Each of a helicopter's two rotor blades hangs in a grip that turns about the blade's length to change its pitch. The blade pulls outward with 3.3 kN at 1,450 rpm.

Distances are from the mast, along an 8 mm spindle.
- Inner bearing 688 (8 x 16 x 5), inboard face at 30.
- Thrust bearing, 16 mm across: its race, seated at 47, passes the pull outward to a washer held by the spindle.
- Outer bearing 688, ending at 58; it must slide. The spindle's end screw reaches 64. All but the inner bearing go in from the outer end.
- Blade root: 14 mm thick, on an upright-axis bolt with a 6 mm shoulder, 25 long, at 85, with a 1.6 mm washer under its head and another under its nut. It folds 90° each way, and its inner end reaches 18.4 mm from the bolt.
- Pitch arm: its foot lies 11.5 mm ahead of the spindle's axis, on M3 screws at 38 and 44.
- 20 a year, outdoors.

3.3 kN on every start and stop calls for 7075-T6. The inside is round and stepped, so the part is turned and bored from bar 25 mm across.

From the outer end a 16 mm bore runs in to 47. There it narrows to 13 mm, and that step takes the pull: 68 mm² of ring, so 48 MPa. The inner bearing has its own seat at the other end.

For the blade I mill a slot 14.2 mm wide from 66 outward, with a small lead-in. The bolt's nut draws the 0.2 mm of play shut. The slot's floor lies 19 mm from the bolt, so a root reaching 18.4 can fold. At the bolt hole the two cheeks keep about 90 mm² together, which gives 37 MPa.

Three flats at 11.5 mm finish it: two for the bolt's washers and one for the pitch arm.

The model, in CadQuery:

```python
"""Blade grip. z runs out along the blade from the mast, x toward the leading edge."""

import cadquery as cq

LEAD_IN = 0.3
BEARINGS = {"684": (4, 9, 4), "MR105": (5, 10, 4), "695": (5, 13, 4), "MR128": (8, 12, 3.5), "688": (8, 16, 5), "6900": (10, 22, 6), "6802": (15, 24, 5), "6804": (20, 32, 7), "6805": (25, 37, 7)}
SEATS = {size: round(outside - (0.01 if outside < 18 else 0.02), 2) for size, (_, outside, _) in BEARINGS.items()}  # N7
GRIP_D = 25
GRIP_X = 30
GRIP_END = 96
GRIP_FLAT = 11.5
THRUST_X = 47
ARM_BOLTS = (38, 44)
BLADE_BOLT_X = 85
CUFF_T = 14
BLADE_BOLT_D = 6
FORK_PLAY = 0.2
FORK_LEAD_IN = 0.5
FORK_X = BLADE_BOLT_X - 19


def blade_fork(root, low, high):
    """A slot along x for a blade's root, with a lead-in."""
    half = (root + FORK_PLAY) / 2
    right = [(half, low), (half, high - FORK_LEAD_IN), (half + FORK_LEAD_IN, high)]
    left = [(-y, z) for y, z in reversed(right)]
    return cq.Workplane("YZ").polyline(right + left).close().extrude(GRIP_D, both=True)


seat_r = SEATS["688"] / 2
grip_r = GRIP_D / 2

grip = (
    cq.Workplane("XZ")
    .polyline([
        (seat_r, GRIP_X + LEAD_IN),
        (seat_r + LEAD_IN, GRIP_X),
        (grip_r - 1, GRIP_X),
        (grip_r, GRIP_X + 1),
        (grip_r, GRIP_END - 2),
        (grip_r - 2, GRIP_END),
        (8 + LEAD_IN, GRIP_END),
        (8, GRIP_END - LEAD_IN),
        (8, THRUST_X),
        (6.5, THRUST_X),
        (6.5, GRIP_X + 5),
        (seat_r, GRIP_X + 5),
    ])
    .close()
    .revolve(360, (0, 0), (0, 1))
)
grip = grip.cut(blade_fork(CUFF_T, FORK_X, GRIP_END))

flats = (
    cq.Workplane("XY")
    .box(13 + GRIP_FLAT, 2 * GRIP_FLAT, GRIP_END - GRIP_X, centered=False)
    .translate((-13, -GRIP_FLAT, GRIP_X))
)
grip = grip.intersect(flats)

blade_bolt = (
    cq.Workplane("XZ")
    .center(0, BLADE_BOLT_X)
    .circle(BLADE_BOLT_D / 2)
    .extrude(GRIP_D / 2, both=True)
)
arm_bolts = (
    cq.Workplane("YZ")
    .pushPoints([(0, z) for z in ARM_BOLTS])
    .circle(3 / 2)
    .extrude(GRIP_FLAT)
)

result = grip.cut(blade_bolt).cut(arm_bolts)
```
